- Closes a toy's neck over the rotor that turns the head, keeps the rotor on its pin, and stops the head at 20 degrees each way.
- Datum: neck axis at the head's lower rim; "deep" is into the body.
- Rotor: a shaft up to 5.0 mm across, above a shoulder 8.5 mm deep.
- Body: a 14.6 mm bore from 0.6 to 2.1 mm deep, wider below, with a notch in each flank, 2.6 mm wide and reaching 8.4 out.
- Frame: its face is 15.9 mm deep, with 3.7 mm rings for supports 6.3 from the axis, 45 degrees to each side of the throat, and holes for 1.7 mm screws from below.
- Head: a floor from 0 to 1 mm above the rim, with a window on each side from 3.6 to 6.9 mm out. Toward the throat it reaches 2.6 mm at 3.6 out and 3.4 at 5.9; toward the nape 0.2 more, for the head's sag. Around the shaft a hub hangs from the floor to 1.6 mm deep; its foot reaches 3.5 mm to each side, 4.1 toward the throat and 3.7 toward the nape.
- Two 0.3 mm wires pass at 4.4 to 7 mm toward the throat, and are laid in from the side.
- Twist at the stops: 0.34 N m.
- 300,000 yearly.

The twist decides the shape. Two horns, 2.4 mm wide and from 4.6 to 6.3 mm out, rise 1.3 mm above the rim into the windows. At that width their sides lie flat on the windows' sloping ends at 20 degrees. Each takes 0.34 / (2 x 0.00545) = 31 N. Their roots widen to 8.2 mm out and sit in the body's notches, so the load goes into the body and not down to the frame.

Acetal suits a piece that the rotor may rub on, and injection moulding gives the whole shape. A disc of 16.8 mm lies under the neck's bore, and a 14.4 mm ring on it centres the cap there.

A tube hangs from the disc and ends 0.3 mm above the rotor's shoulder, so the rotor can't lift off. Its bore starts at 5.5 mm and leaves the shaft free.

Two pillars of 3.6 mm stand on the frame, with pilots for the screws. A 2.6 mm notch, open at the edge, takes the wires.

The part in CadQuery (millimetres):

```python
"""Bearing cap."""

import math
import cadquery as cq

DRAFT = 0.7
RIB = 1.0
PLAY = 0.1  # between mouldings that nest
PILOT_D = 1.35
BOSS_D = 3.6
LEAD_IN = 0.4  # chamfer on the pillars' tips and the horns' roots
NECK_BORE = 14.6
CAP_S, CAP_T, CAP_D, CAP_BORE, CAP_TUBE_D = -2.3, 1.8, 16.8, 5.5, 7.3  # top of the bearing cap's disc
FRAME_S = -15.9
END_PLAY = 0.3
PADDLE_S = (-12.1, -8.5)
PILLAR_R, PILLAR_ANGLE = 6.3, 45
HORN_W, HORN_OUT, HORN_S = 2.4, (4.6, 6.3), 1.3  # the cap's two horns stop the head in windows of its floor
KEY_OUT, KEY_S = 8.2, -0.8  # their roots lie in notches of the body, so that a child's twist passes the rotor by
WIRE_U, WIRE_NOTCH_W = (-7, -4.4), 2.6  # the two wires pass on the throat's side, at -x
tan = lambda degrees: math.tan(math.radians(degrees))


def post(start, end, d, draft=DRAFT):
    """A round post or hole, d across at its start, that widens toward its end."""
    start, axis = cq.Vector(start), cq.Vector(end) - cq.Vector(start)
    cone = cq.Solid.makeCone(d / 2, d / 2 + axis.Length * tan(draft), axis.Length, start, axis)
    return cq.Workplane("XY").newObject([cone])


def peg(tip, root, d, draft=DRAFT):
    """A post with a lead-in at its tip."""
    return post(tip, root, d, draft).intersect(post(tip, root, d - 2 * LEAD_IN * tan(30), 30))


def block(xs, ys, zs, draft=DRAFT):
    """A rib over xs and ys, true at zs[0], that widens toward zs[1]."""
    width, length = xs[1] - xs[0], ys[1] - ys[0]
    growth = 2 * abs(zs[1] - zs[0]) * tan(draft)
    return (
        cq.Workplane("XY", origin=(sum(xs) / 2, sum(ys) / 2, zs[0]))
        .rect(width, length)
        .workplane(offset=zs[1] - zs[0])
        .rect(width + growth, length + growth)
        .loft(ruled=True)
    )


PILLARS = [
    (-PILLAR_R * math.cos(math.radians(PILLAR_ANGLE)), side * PILLAR_R * math.sin(math.radians(PILLAR_ANGLE)))
    for side in (1, -1)
]

under = CAP_S - CAP_T
cap = cq.Workplane("XY", origin=(0, 0, under)).circle(CAP_D / 2).extrude(CAP_T)

# pilot in the body's neck
pilot = (
    cq.Workplane("XY", origin=(0, 0, CAP_S))
    .circle(NECK_BORE / 2 - PLAY)
    .circle(NECK_BORE / 2 - PLAY - RIB)
    .extrude(1.1)
)
cap = cap.union(pilot)

for side in (1, -1):
    for out, top in ((KEY_OUT, KEY_S), (HORN_OUT[1], HORN_S)):
        ys = sorted((side * HORN_OUT[0], side * out))
        cap = cap.union(block((-HORN_W / 2, HORN_W / 2), ys, (top, CAP_S - 0.1), 0.3))
cap = (
    cap.edges()
    .filter(lambda edge: abs(edge.Center().y) > KEY_OUT - 0.1 and CAP_S + 0.5 < edge.Center().z < KEY_S - 0.5)
    .chamfer(LEAD_IN)
)

# the wires are laid in from the side
notch_reach = WIRE_U[1] - WIRE_NOTCH_W / 2 + CAP_D / 2
notch = (
    cq.Workplane("XY", origin=(-CAP_D / 2, 0, under))
    .slot2D(2 * notch_reach + WIRE_NOTCH_W, WIRE_NOTCH_W)
    .extrude(-under, taper=-0.5)
)
cap = cap.cut(notch)

cap = cap.union(post((0, 0, PADDLE_S[1] + END_PLAY), (0, 0, under), CAP_TUBE_D))  # keeps the rotor on its pin
for u, y in PILLARS:
    cap = cap.union(peg((u, y, FRAME_S), (u, y, under), BOSS_D))

cap = cap.cut(post((0, 0, PADDLE_S[1]), (0, 0, 0), CAP_BORE))
cap = cap.cut(cq.Workplane("XY", origin=(0, 0, FRAME_S)).pushPoints(PILLARS).circle(PILOT_D / 2).extrude(5.5))

result = cap
```
